Two of these sit on the 7.99 mm shaft of a small motor, 10,000 a year in all. One lies between a retaining ring and the front bearing, the other between the rear bearing and a 10.5 mm nose on the rotor, with about 0.58 mm between bearing and nose. Each must press only on the bearing's inner ring, which is 9.8 mm across. The shield beside that ring is sunk by 0.3 mm, and the fixed outer ring begins at a diameter of 12.2 mm. The washer turns with the shaft and carries up to 60 N of thrust. The rotor's end play has to come out at 0.08 mm although the lengths of the other parts vary.

The load is light: 60 N over about 21 mm² of inner ring is 3 MPa. The washer turns together with both its neighbours, so wear is small too. Brass C260 strip is enough, and it blanks cleanly. A compound die pierces and blanks in one stroke, which keeps hole and rim concentric, and tumbling takes the burrs off.

The 10.5 mm outside covers the whole inner ring. It overlaps the shield slightly, but the shield is sunk and stays clear, and the outer ring is well away. The 8.2 mm hole slides freely over the shaft.

At 0.5 mm thick it leaves the wanted 0.08 mm at the rear. Strip of other thicknesses can go through the same die, so the front washer can be picked to suit each motor.

CAD program (build123d, mm):

```python
"""Thrust washer."""

from build123d import *

WASHER_OD, WASHER_ID, WASHER_T = 10.5, 8.2, 0.5

with BuildPart() as washer:
    with BuildSketch():
        Circle(WASHER_OD / 2)
        Circle(WASHER_ID / 2, mode=Mode.SUBTRACT)
    extrude(amount=WASHER_T)

result = washer.part
```
